- Joins a motor's rotor to a pump impeller hanging far below it. Heights are from the lower face of the lower bearing.
- Two bearings, 15 mm bore and 11 mm wide, at 0 and +96. The lower one takes all downward load.
- Rotor core: 19 mm bore, from +33 to +67, held by a press fit.
- Impeller hub: 10 mm H7 bore, from -228 to -212, with a 1 mm shim above it. Driven by a 3 x 3 x 12 mm key centred at -219 and held by an M4 screw from below.
- Fixed bores round the shaft: 14.4 mm from -11 to -2, and 15 mm near -200.
- Two rubber rings of 13 mm bore are pushed on from the lower end.
- 1.3 N m, about 60 N downward from the impeller, 3,500 rpm; the lower part is wet with coolant.
- 6,000 a year.

Length and speed make straightness the main demand. The shaft is 333.5 mm of C45, turned, then ground between centres so that every seat shares one axis. Blackening gives modest rust protection; the coolant's inhibitor has to do the rest.

A 21 mm collar between lower bearing and rotor locates both, and passes the downward load to that bearing. The rotor seat is 19.04 mm for the press fit. Below the bearings the stem is 14 mm, which lets the 15 mm bearing slide over it and keeps the long overhang stiff.

The lower end steps down to 9.98 mm, for 0.02 mm of play in the hub. A 3 mm long cone above the step leads the rubber rings onto the stem. The keyway is 1.8 mm deep. Counting only the 6.4 mm round under it, less the 4.3 mm bore, 1.3 N m gives 32 MPa. The 60° centre lies outside the M4 thread, so grinding can't damage it.

The model, in CadQuery:

```python
"""Shaft. Heights here are from the pump's feet; the brief's datum, the lower face of the lower bearing, is at 247."""

import math
import cadquery as cq

M4 = 4
CORE_Z = 280
CORE_H = 34
ROTOR_FIT = 0.04
BEARING_FIT = 0.01
HUB_FIT = 0.02
BEARING_BORE = 15
BEARING_W = 11
LOWER_BEARING_Z = 247
UPPER_BEARING_Z = 343
SHAFT_D = 14
COLLAR_D, ROTOR_BORE, TIP_D, TIP_Z, SHOULDER_Z, TIP_THREAD, CENTRE_HOLE = 21, 19, 10, 20.5, 36, 13, 3
TIP_CENTRE, TIP_RECESS, RING_LEAD = 5.2, (4.3, 3.2), 3  # the centre's cone lies clear of the thread, as in DIN 332 D
KEY_B = 3
KEY_L = 12
KEY_Z = 28
KEY_IN_SHAFT = 1.8
SPLASH_LEAD = 0.8
SHAFT_TOP = UPPER_BEARING_Z + BEARING_W


def lean(height, angle):
    return height * math.tan(math.radians(angle))


def shaft_outline():
    """Radius and height, from the impeller's end upward; both journals are 15 k6, and a cone leads the splash rings onto the stem."""
    tip, stem, journal, seat = (TIP_D - HUB_FIT) / 2, SHAFT_D / 2, (BEARING_BORE + BEARING_FIT) / 2, (ROTOR_BORE + ROTOR_FIT) / 2
    collar_z, lead = LOWER_BEARING_Z + BEARING_W, ROTOR_BORE / 2 - 0.25
    return [(tip - 0.5, TIP_Z), (tip, TIP_Z + 0.5), (tip, SHOULDER_Z), (stem - SPLASH_LEAD, SHOULDER_Z), (stem, SHOULDER_Z + RING_LEAD),
            (stem, LOWER_BEARING_Z - 2), (journal, LOWER_BEARING_Z), (journal, collar_z), (COLLAR_D / 2, collar_z), (COLLAR_D / 2, CORE_Z),
            (seat, CORE_Z), (seat, CORE_Z + CORE_H), (lead, CORE_Z + CORE_H + 2), (lead, UPPER_BEARING_Z),
            (journal, UPPER_BEARING_Z), (journal, SHAFT_TOP - 0.5), (journal - 0.5, SHAFT_TOP)]


KEYWAY = cq.Plane(origin=(TIP_D / 2 - KEY_IN_SHAFT, 0, KEY_Z), xDir=(0, 0, 1), normal=(1, 0, 0))

shaft = (
    cq.Workplane("XZ")
    .polyline([(0, TIP_Z + TIP_CENTRE), (lean(TIP_CENTRE, 30), TIP_Z), *shaft_outline(),
               (lean(CENTRE_HOLE, 30), SHAFT_TOP), (0, SHAFT_TOP - CENTRE_HOLE)])
    .close()
    .revolve(360, (0, 0, 0), (0, 1, 0))
)
keyway = cq.Workplane(KEYWAY).slot2D(KEY_L, KEY_B).extrude(KEY_B)
thread = cq.Workplane("XY", origin=(0, 0, TIP_Z)).circle(M4 / 2).extrude(TIP_THREAD)
recess = cq.Workplane("XY", origin=(0, 0, TIP_Z)).circle(TIP_RECESS[0] / 2).extrude(TIP_RECESS[1])

result = shaft.cut(keyway).cut(thread).cut(recess)
```
